Where the robot's mast passes through its deck, a metal collar covers the hole. Rain must not get in under that collar. Design the seal between the two, 100 a year.

Everything is centred on the mast, which is 95 mm across. The deck is flat here, 3.3 mm ABS, with a 138 mm hole. The collar's underside is flat from 98 to 149 mm across. Set screws fix the collar to the mast so that its underside stays 1 mm above the deck; the seal doesn't carry it. The deck can move a little against the mast as the body warms and swells, and it is too thin to take a hard squeeze. The collar is lowered over the mast from above, with the seal already on it. The seal should not show from outside.

A thin plastic deck needs a soft seal, so this is a flat ring of closed-cell foam. It is 1.5 mm thick and the fixed 1 mm gap squeezes it by a third. Closed cells keep water from wicking through.

The outside is 148 mm, just inside the edge of the collar's flat, so the ring doesn't show. The deck's hole is 138 mm, which leaves 5 mm of contact all round. A sideways shift of the deck takes its own length off that on one side, so the contact stays closed for any shift under 5 mm. The bore is 131 mm: the ring runs 3.5 mm past the hole's edge, so it has a wider band to stick to the collar.

The foam is self-adhesive on the collar's side and travels down the mast with it. Rings are laser cut from sheet, with no die to buy.

CAD program (build123d, mm):

```python
"""Collar gasket."""

from build123d import *

MAST_D = 95
FOOT_COLLAR_D = 150
GASKET_T = 1.5


def outline(points, plane=Plane.XY, grow=0):
    """A sketch through corner points. A third number rounds that corner, or chamfers it if negative."""
    with BuildSketch() as sketch:
        Polygon(*[p[:2] for p in points], align=None)
        for u, v, size in (p for p in points if len(p) == 3):
            corner = sketch.vertices().sort_by_distance((u, v))[0]
            fillet(corner, size) if size > 0 else chamfer(corner, -size)
        if grow:
            offset(amount=grow, kind=Kind.INTERSECTION)
    return plane * sketch.sketch


def turn(profile, mode=Mode.ADD):
    """Revolves a half section (radius, z) about z."""
    revolve(outline(profile, Plane.XZ), Axis.Z, mode=mode)


def ring(outside, bore, z0, z1):
    turn([(bore / 2, z0), (outside / 2, z0), (outside / 2, z1), (bore / 2, z1)])


outside = FOOT_COLLAR_D - 2
bore = MAST_D + 36
z0 = 0
z1 = GASKET_T

with BuildPart() as plain:
    ring(outside, bore, z0, z1)

result = plain.part
```
